- A hood over two air vents in the sloping tail of a flooded crawler cover. It sheds falling litter and lets air and water out to the rear.
- x rearward from the track's middle. The tail is 2 mm sheet, falling from z = 450 at x = 392 to z = 362 at x = 576.
- Vents: 40 mm round, at x = 518, 42 either side of the centre plane.
- Two 5.5 mm holes on the centre plane, at x = 452 and 538, reached from under the sheet.
- Windows for lifting gear begin 236 from the centre plane; keep clear of them.
- Loads: handling, and a tether dragging over it. Fresh or brackish water and sun.
- Only 40 a year, with little money for tools.

The hood has to start low at the front, so that a tether slides over it, and end as an open mouth behind the vents. That makes a tapered, ridged shell. In sheet it would mean several small welded facets; a mould would not pay at 40 a year. I print it in PA12 and paint it against the sun.

It grows from a narrow tip at x = 397 to 176 mm wide and 54 high at x = 564. Both vents lie well inside the walls. The tip is solid back to x = 434, where knocks land; behind that it is a shell, open below and to the rear, with a roof 3.4 mm thick at the ridge and sides of 4.4 to 4.9 mm.

The screws come from under the tail. Threads cut in nylon would wear with repeated removal, so two 14 mm bosses run up into the roof and hold M5 brass inserts in 6 mm holes, 11 deep. The underside follows the tail's slope.

The model, in CadQuery:

```python
"""Rear fairing."""

import cadquery as cq

DECK_Z = 450
HIP_X, TAIL_X, TAIL_Z = 392, 576, 362
FAIRING_SECTIONS = [(397, 3, 1, 2), (434, 67, 5, 18), (564, 88, 40, 54)]  # x, half-width, height of eaves and of ridge over the tail
FAIRING_SCREWS = [(452, 0), (538, 0)]


def tail_height(x):
    return DECK_Z + (x - HIP_X) * (TAIL_Z - DECK_Z) / (TAIL_X - HIP_X)


def tail_place(x, y):
    """A workplane on the tail, facing outwards."""
    normal = (DECK_Z - TAIL_Z, 0, TAIL_X - HIP_X)
    return cq.Workplane(cq.Plane((x, y, tail_height(x)), (0, 1, 0), normal))


def section(x, half, eaves, ridge, wall=0):
    foot = tail_height(x)
    corners = [(half - wall, foot - wall), (0.85 * half - wall, foot + eaves - wall), (0, foot + ridge - wall)]
    points = [(x, y, z) for y, z in corners] + [(x, -y, z) for y, z in corners[1::-1]]
    return cq.Wire.makePolygon([cq.Vector(*p) for p in points], close=True)


tip, waist, mouth = FAIRING_SECTIONS
shell = cq.Workplane(obj=cq.Solid.makeLoft([section(*row) for row in FAIRING_SECTIONS], True))
hollow = cq.Workplane(obj=cq.Solid.makeLoft([section(*waist, wall=3.5), section(*mouth, wall=3.5)], True))
fairing = shell.cut(hollow)

for x, y in FAIRING_SCREWS:
    boss = tail_place(x, y).circle(7).extrude(mouth[3]).intersect(shell)
    fairing = fairing.union(boss)
for x, y in FAIRING_SCREWS:
    fairing = fairing.cut(tail_place(x, y).circle(3).extrude(11))  # for M5 inserts

result = fairing
```
